Fixed on a small motor's shaft, this pinion starts a servo's gear train at up to 18,000 rpm and passes 3.8 mN m. The shaft is 1.5 mm, its last 1.6 mm reduced to 1.46 mm between four knurled ridges 1.56 mm over their crests, and ends 2.65 mm above the motor's face. The mating PA6-GF30 wheel has 50 teeth, module 0.3, shift -0.35 and 20 degrees; it runs 8.85 mm away, 1.3 to 2.3 mm above that face, and floats 0.1 mm each way. A hood leaves a room at least 4.0 mm across, from 0.9 to 3.2 mm above the face. 200,000 are needed a year.

The centre distance fixes 2 × 8.85 / 0.3 - 50 = 9 teeth. So few teeth would be badly undercut, so the profile is shifted by +0.35. That brings the tips to 3.48 mm, inside the hood's room.

Only 0.33 mm of metal remains between the bore and the tooth roots. C360 brass lets the shaft's ridges bite in, where a moulded ring this thin could creep loose at speed. It also turns quickly from rod, and the teeth are hobbed on the finished bore, which keeps them true to the shaft.

- The bore is a plain 1.5 mm. The ridges alone grip, with 0.06 mm over their crests.
- At 1.6 mm long, the pinion covers the wheel's 1.0 mm face at both ends of its float.
- A chamfer of 0.1 mm leads the shaft in.

CAD program (CadQuery, mm):

```python
"""Pinion. Its chamfered end, at z = 0, faces the motor and lies 1.05 mm above the motor's face."""

import math
import cadquery as cq

FINE = (20, 0.95, 1.25)
PINION = (0.3, 9, 0.35, FINE)
BACKLASH = 0.025  # half of it comes off the pinion's teeth; the wheel's are thinned by 0.0475, which gives this mesh 0.06
PINION_L, PINION_CHAMFER = 1.6, 0.1
MOTOR_SHAFT_D = 1.5


def polar(r, angle):
    return r * math.cos(angle), r * math.sin(angle)


def tip_r(toothing):
    module, teeth, shift, (_, addendum, _) = toothing
    return module * (teeth / 2 + addendum + shift)


def root_r(toothing):
    module, teeth, shift, (_, _, dedendum) = toothing
    return module * (teeth / 2 - dedendum + shift)


def gear_outline(toothing, z, turn=0, thinning=BACKLASH / 2):
    """Involute teeth with rounded roots; one tooth points along +x, unless they are turned by a share of their pitch."""
    module, teeth, shift, (pressure_angle, _, _) = toothing
    alpha, pitch = math.radians(pressure_angle), 2 * math.pi / teeth
    base, root, tip = module * teeth / 2 * math.cos(alpha), root_r(toothing), tip_r(toothing)
    at_base = (math.pi / 2 + 2 * shift * math.tan(alpha) - thinning / module) / teeth + math.tan(alpha) - alpha
    foot = max(base, root + 0.25 * module)
    rolls = [math.sqrt((r / base) ** 2 - 1) for r in (foot, tip)]
    rolls = [rolls[0] + (rolls[1] - rolls[0]) * math.sqrt(k / 4) for k in range(5)]
    flank = [(base * math.hypot(1, t), at_base - t + math.atan(t)) for t in rolls]
    outline = cq.Workplane("XY", origin=(0, 0, z)).moveTo(*polar(foot, turn * pitch - flank[0][1]))
    for middle in ((k + turn) * pitch for k in range(teeth)):
        rising = [polar(r, middle - half) for r, half in flank]
        falling = [polar(r, middle + half) for r, half in reversed(flank)]
        outline = (
            outline.spline(rising[1:], includeCurrent=True)
            .threePointArc(polar(tip, middle), falling[0])
            .spline(falling[1:], includeCurrent=True)
            .threePointArc(polar(root, middle + pitch / 2), polar(foot, middle + pitch - flank[0][1]))
        )
    return outline.close()


pinion = (
    gear_outline(PINION, 0)
    .extrude(PINION_L)
    .faces(">Z")
    .workplane(origin=(0, 0, 0))
    .hole(MOTOR_SHAFT_D)
    .faces("<Z")
    .edges(cq.selectors.NearestToPointSelector((0, 0, 0)))
    .chamfer(PINION_CHAMFER)
)

result = pinion
```
